Please design the piece that joins a cylinder's rod to the universal joint above it.

The rod ends in a shoulder and a 12 mm long M32 × 1.5 thread, of which the 2.5 mm next to the shoulder is relieved. The joint has a flat flange, 100 mm in diameter and 7 mm thick. Six M8 × 20 screws come down through it on an 84 mm circle, the first at 30°. In its middle is a pilot, 56 mm across at the face and 2.5 mm high, with 45° sides. All of it is centred on the rod's axis.

Peak load is 12 kN both ways, with 19 N m of torque about the rod, in either direction, so the thread must not work loose. Below, the cylinder's end comes within 2 mm of the rod's shoulder. Indoor use; 600 a year.

This is a round piece with a thread, so it is turned from C45, then drilled, tapped and blackened. Steel suits the threads, which see thrust in both directions.

The disc matches the joint's 100 mm flange and is 16 mm thick. The M8 screws reach 13 mm into it, and their threads go right through. Its lower face is flat and lies level with the rod's shoulder, so nothing uses up the 2 mm below.

A recess with 45° sides, 56.1 mm wide and 3 mm deep, takes the joint's pilot and centres it. That leaves 13 mm for the M32 thread, so the rod's 12 mm end stays below the pilot. About 8 mm of thread carries load. It bears the 12 kN peak on top of the 13 kN with which the disc is clamped to the rod, so 25 kN at most. Taking half its cylinder in shear, that gives about 62 MPa, well under the 180 MPa or so at which C45 yields in shear.

Against loosening, the disc is drawn against the rod's shoulder to 70 N m, with threadlocker, by a pin spanner in its M8 holes. At a friction of 0.15 this clamps with about 13 kN, more than the 12 kN peak, and the thread or the shoulder alone then holds about 30 N m against the 19 N m. An M5 set screw backs this up; alone, pressed with about 4 kN, it would only just hold 19 N m. It runs in from the rim and presses on the rod's thread. The outer 20 mm of its hole is opened to 5.5 mm, so only the inner part is tapped.

The part in FreeCAD (millimetres):

```python
"""Rod flange."""

import math
import FreeCAD as App
import Part
from FreeCAD import Vector

CLEAR = {3: 3.4, 4: 4.5, 5: 5.5, 6: 6.6, 8: 9, 10: 11, 16: 18}
YOKE_D = 100
YOKE_PCD = 84
YOKE_BOLT_ANGLES = range(30, 360, 60)
SPIGOT_D, SPIGOT_H, RECESS_H = 56, 2.5, 3  # a 45 degree pilot that finds its seat from a slant
RECESS_D = SPIGOT_D + 0.1
ROD_THREAD = 32
ROD_FLANGE_T = 16
ROD_LOCK_Z = 7
ROD_LOCK_DEEP = 20
DOWN = Vector(0, 0, -1)


def polar(radius, angle):
    return radius * math.cos(math.radians(angle)), radius * math.sin(math.radians(angle))


def half_section(points):
    """The face of a round piece, from (diameter, z) points."""
    corners = [Vector(d / 2, 0, z) for d, z in points]
    return Part.Face(Part.makePolygon(corners + corners[:1]))


def drill(shape, d, depth, start, direction=DOWN):
    return shape.cut(Part.makeCylinder(d / 2, depth, start, direction))


def topside(points, z):
    return [Vector(x, y, z) for x, y in points]


RECESS = [(RECESS_D, 0), (RECESS_D - 2 * SPIGOT_H, -SPIGOT_H), (RECESS_D - 2 * SPIGOT_H, -RECESS_H)]


def yoke_bolts(clock=0):
    return [polar(YOKE_PCD / 2, a + clock) for a in YOKE_BOLT_ANGLES]


ROD_LOCK = Vector(YOKE_D / 2, 0, ROD_LOCK_Z)
INWARD = Vector(-1, 0, 0)

top = [(d, ROD_FLANGE_T + z) for d, z in RECESS]
section = half_section([(ROD_THREAD, 0), (YOKE_D - 2, 0), (YOKE_D, 1), (YOKE_D, ROD_FLANGE_T - 1), (YOKE_D - 2, ROD_FLANGE_T), *top, (ROD_THREAD, top[-1][1])])
flange = section.revolve(Vector(0, 0, 0), Vector(0, 0, 1), 360)
for point in topside(yoke_bolts(), ROD_FLANGE_T):
    flange = drill(flange, 8, ROD_FLANGE_T, point)
# a set screw locks the thread
flange = drill(flange, 5, YOKE_D / 2, ROD_LOCK, INWARD)
flange = drill(flange, CLEAR[5], ROD_LOCK_DEEP, ROD_LOCK, INWARD)

result = flange
Part.show(result)
```
